Each leg of a stepping toy robot hangs on one of these, which also ties it to the other leg. The datum is the hip axis, 92 mm above the floor; distances run outward from the robot's middle.

- Pelvis sleeve: from 12.25 to 25.5, bore about 11.3 at its inner end, narrowing 0.6 degrees a side.
- Stop slot under the sleeve: radius 8.6, out to 18.15, made to stop a 3 mm key at 12 degrees each way.
- Rocker: ball 4.4 across, 9 out and 7.5 below the axis.
- Steel shaft shared by both hips: 4 across, reaching 25.
- Thigh: from 25.8 to 36.75, with a flatted socket 6.46 wide; a 2.6 x 10 screw from outside leaves 7 mm for this part.
- Loads: 67 N sideways at the floor; 67 N fore or aft, which reaches the hip as 2.3 N m of twist.
- 200,000 a year, two per toy.

Sideways, 67 N x 92 mm makes 6.2 N m, and the whole of it crosses the step where the pivot enters the thigh. That section decides the part.

There the stub is 10.8 high and 6.4 between its flats, with a modulus of about 104 mm³. The stress is 59 N/mm² against roughly 65 at yield for acetal. It passes narrowly, so the flats stand upright to keep the full height working. The stub runs 10.9 mm into the thigh.

Acetal also suits the turning joint. The body is 11.2 across at its inner end and narrows with the sleeve, so the clearance stays 0.2. The mould draws along the axis.

A fork at the inner end has a 4.5 slot for the ball, open downward. The key beside it is 3 wide and reaches 8 mm. The 2.3 N m loads it with about 345 N, or 48 N/mm² at its root.

A bore takes the steel shaft to 25.2, and the screw's pilot meets it from outside.

The model, in CadQuery:

```python
"""Hip pivot."""

import math
import cadquery as cq

DRAFT = 0.6  # on ribs, bosses and bores
PILOT = 2.1  # tapping screw 2.6
LEAD_IN = 0.4  # chamfer on the mouths of bores and the tips of pegs
HIP_Z = 92
LEG_X = 33
PIVOT_D, PIVOT_FLATS, PIVOT_TIP, CROSS_SHAFT = 11.2, 6.4, 3.7, (4, 50)  # the stub runs through both halves of the thigh and bears 6 N m
PIVOT_KEY = (3, 8, 18)
ROCKER_Z = 84.5
ROCKER_ARM = 9
ROCKER_BALL = 4.4
FORK_L = 5.2
THIGH_R = 7


def tan(degrees):
    return math.tan(math.radians(degrees))


def level(x, z=0):
    """The plane across the hip's axis; on it, (u, v) are y and z."""
    return cq.Workplane("YZ", origin=(x, 0, z))


def rounded(wide, high, r):
    return cq.Sketch().rect(wide, high).vertices().fillet(r)


def pin(d, a, b, draft):
    """A round feature along the hip's axis from a, where it is d across, to b."""
    length = abs(b - a)
    way = cq.Vector(math.copysign(1, b - a), 0, 0)
    cone = cq.Solid.makeCone(d / 2, d / 2 + length * tan(draft), length, cq.Vector(a, 0, 0), way)
    return cq.Workplane(obj=cone)


def lead_in(d, mouth, way, size=LEAD_IN):
    """The chamfer of a bore that runs that way from its mouth."""
    return pin(d + 2 * size + 0.2, mouth - way * 0.1, mouth + way * (size + 0.2), -45)


PIVOT_START = ROCKER_ARM - 2.1  # the fork's inner face
PIVOT_SHOULDER = LEG_X - THIGH_R - 0.2


def stub(start, end):
    """The flatted end of the hip pivot, about the hip's axis, from x = start to end."""
    flats = level(start).rect(PIVOT_FLATS, 14).extrude(end - start, taper=DRAFT)
    return pin(PIVOT_D, PIVOT_START, end, -DRAFT).intersect(flats)


def make_hip_pivot():
    """: the left one, about the hip's axis. Its fork takes the rocker, and its key stops the swing."""
    inner, tip, drop, bore = PIVOT_START, LEG_X + PIVOT_TIP, HIP_Z - ROCKER_Z, CROSS_SHAFT[0] + 0.2
    gap, (wide, reach, key_end), floor = ROCKER_BALL / 2 + 0.05, PIVOT_KEY, CROSS_SHAFT[1] / 2 + 0.2
    fork_end = inner + FORK_L

    fork = (
        cq.Sketch()
        .polygon([
            (-gap - 2.3, 0.5),
            (-gap - 2.25, -drop - 1.6),
            (gap + 2.25, -drop - 1.6),
            (gap + 2.3, 0.5),
            (-gap - 2.3, 0.5),
        ])
        .vertices("<Y")
        .fillet(0.5)
    )
    pivot = pin(PIVOT_D, inner, PIVOT_SHOULDER, -DRAFT).union(
        level(inner).placeSketch(fork).extrude(FORK_L, taper=DRAFT)
    )

    # the slot for the rocker's ball, widest at the inner face
    low, top = -drop - 4, -drop + gap + 0.3
    grow = (FORK_L + 1) * tan(DRAFT)
    slot = rounded(2 * (gap + grow), top - low + 2 * grow, 1 + grow)
    pivot = pivot.cut(
        level(inner - 1, (low + top) / 2).placeSketch(slot).extrude(FORK_L + 1, taper=DRAFT)
    )

    # the key
    grow = (key_end - fork_end) * tan(DRAFT)
    pivot = pivot.union(
        level(fork_end, -(reach + 3) / 2)
        .rect(wide + 2 * grow, reach - 3 + 2 * grow)
        .extrude(key_end - fork_end, taper=DRAFT)
    )

    # the stub with its bevelled tip
    bevel = (
        level(tip - 3)
        .placeSketch(
            rounded(PIVOT_FLATS - 1.2 + 6, PIVOT_D - 1.6 + 6, 2.4 + 3),
            rounded(PIVOT_FLATS - 1.2, PIVOT_D - 1.6, 2.4).moved(cq.Location(cq.Vector(0, 0, 3))),
        )
        .loft(ruled=True)
    )
    behind = level(inner).rect(20, 20).extrude(tip - 3 - inner)
    pivot = pivot.union(stub(PIVOT_SHOULDER, tip).intersect(bevel.union(behind)))

    # the bore for the cross shaft and the pilot for its screw
    return (
        pivot
        .cut(pin(bore, floor, inner, DRAFT))
        .cut(lead_in(bore + 0.4, inner, 1))
        .cut(pin(PILOT, tip, floor - 0.2, -DRAFT))
    )


result = make_hip_pivot()
```
